- Needed: 60,000 a year, two in each car charging connector.
- It carries a control signal, 12 V and 12 mA at most, from a 3 mm round pin.
- All sizes in mm, back from the socket's mouth.
- The housing's bore is at least 5 across up to 14, where it steps out to 6.3. The socket rests against this step when the pin pulls.
- A retainer bears on it at 27 when the pin pushes.
- An O-ring 4 x 1.5 seals it in the wider bore, which has grown to 6.4 there.
- Behind: a 0.5 mm² core, or a 0.6 mm resistor leg doubled to 1.2 across, is crimped on.
- Outdoors, -25 to +50 °C.

With 12 mA heat does not matter; a sure, clean touch does. Brass has enough spring of its own for that, so the fingers need no backing spring. Silver plating keeps the contact good at low voltage.

I turn the piece from bar, 39 mm long. Crossed slits 0.6 wide and 12 long leave four fingers on a 4.6 mm body. They grip over the first 3 mm at 2.85 mm, so the pin moves each by only 0.075 mm. Behind, the bore is 3.3 and clears the pin.

The collar is 6.1 across and fills the room from 14 to 27, so it bears on the step and the retainer alike. A groove in its middle, 4 across and 2 wide, presses the O-ring by about a fifth.

A barrel 3 across with a 1.3 bore, 7 deep, takes the core or the resistor leg.

The model, in OpenSCAD:

```openscad
// Pilot socket.

$fn = 96;
eps = 0.01;

SEAL_GAP = 2;

pin = 3;
body = 4.6;
grip = 2.85;
depth = 14;
slit = 12;
neck = 14;
seat = 13;
collar = 6.1;
groove = 4;
barrel = 3;
wire = 1.3;

SOCKET_BARREL = 12;
SOCKET_LAND = 3;
SOCKET_RELIEF = 0.3;
WIRE_DEPTH = 7;
SLIT_W = 0.6;
LEAD_IN = 0.3;

// A round body from (diameter, z) corners.
module turned(profile) {
    rotate_extrude()
        polygon([for (p = profile) [p[0] / 2, p[1]]]);
}

module make_ring(bore, outside, z0, z1) {
    turned([[bore, z0], [outside, z0], [outside, z1], [bore, z1]]);
}

back = neck + seat;
end = back + SOCKET_BARREL;
relief = pin + SOCKET_RELIEF;
seal = neck + (seat - SEAL_GAP) / 2;

// (diameter, z) from the mouth to the end of the wire barrel.
outside = [
    [body - 0.4, 0], [body, 0.2], [body, neck],
    [collar, neck], [collar, back],
    [barrel, back], [barrel, end - 0.2], [barrel - 0.4, end]
];

inside = [
    [wire, end], [wire, end - WIRE_DEPTH], [0, end - WIRE_DEPTH],
    [0, depth], [relief, depth], [relief, SOCKET_LAND],
    [grip, SOCKET_LAND], [grip, LEAD_IN], [grip + 2 * LEAD_IN, 0]
];

difference() {
    turned(concat(outside, inside));

    make_ring(groove, collar + 1, seal, seal + SEAL_GAP);

    for (a = [0, 90])
        rotate([0, 0, a])
            translate([-collar / 2, -SLIT_W / 2, -eps])
                cube([collar, SLIT_W, slit + eps]);
}
```
